This part joins the two rising channels of a forklift mast at their tops and is lifted by a central crosshead, 124 mm wide, under its middle. Coordinates are x from the truck's centre and y from the fork heel, negative toward the body. The channels fill x ±295 to ±345 and y -210 to -110, and the crosshead y -170 to -110. It passes on up to 3.5 kN of mast weight and friction, and at assembly slings on it lift the mast, about 260 kg. With the mast centred in its play, at least 25 mm must stay free to everything fixed: a control head within x ±187 with its back at y -220, where play and scatter need another 1.5 mm; the body at y -230; channel tops 25 mm below the part; and lifting eyes from x ±360 outward, y -130 to -118. Build rate: 400 a year.

The channel tops lie 25 mm under its flat underside. Every other limit lies in plan, so a flat plate can meet them all in its outline. It is laser-cut from 20 mm S355 and welded to channels and crosshead. Half the load, 1.75 kN over 283 mm, bends the 83 mm wide middle with about 495 N m, or 90 MPa.

The front edge stands at y -193 across the middle, 27 mm behind the head. From x ±290 outward it steps forward to y -205, exactly 25 mm from the body, so that it covers more of each channel.

For the slings, an ear with a 20 mm hole reaches out on each side at x ±372, above the fixed channels. It is 50 mm deep and ends at y -155, 25 mm short of the lifting eyes. Behind the ears the plate is cut back to x ±335, again 25 mm from them. Hands come near it, so its cut edges are broken before coating.

CAD program (CadQuery, mm):

```python
"""Top tie. Joins the inner channels, and is cut back to pass a finger clear of the head. Its ears take slings, and stay a finger from the body, the fixed channels and the lifting eyes. z counts from the floor."""

import cadquery as cq

SIDES = (-1, 1)
FINGER = 25  # least gap where the mast closes on the body, ISO 13854
HEAD_REAR = -220
HEAD_GAP = FINGER + 2  # from the head's back to the tie: a finger, and 2 for play and scatter
WALL_REAR = -230
CHANNEL_D = 100
OUTER_Y = WALL_REAR + CHANNEL_D / 2
INNER_Y = -160
INNER_TOP = 1355
TIE_T = 20
TIE_EAR_X = 372
TIE_HOLE = 20
EYE_X = 387
EYE_W = 54


def level(z):
    return cq.Workplane("XY").workplane(offset=z)


def mirrored(*half):
    """The corners of a symmetric outline, from those of its right half."""
    return [*half, *((-x, y) for x, y in reversed(half) if x)]


rear, front, ear = INNER_Y + CHANNEL_D / 2, WALL_REAR + FINGER, CHANNEL_D - 2 * FINGER
side = EYE_X - EYE_W / 2 - FINGER
ears = [(s * TIE_EAR_X, OUTER_Y) for s in SIDES]
tie = (
    level(INNER_TOP)
    .polyline(mirrored((230, HEAD_REAR + HEAD_GAP), (290, front), (TIE_EAR_X, front), (TIE_EAR_X, front + ear), (side, front + ear), (side, rear)))
    .close()
    .extrude(TIE_T)
    .union(level(INNER_TOP).pushPoints(ears).circle(ear / 2).extrude(TIE_T))
    .cut(level(INNER_TOP).pushPoints(ears).circle(TIE_HOLE / 2).extrude(TIE_T))
)

result = tie
```
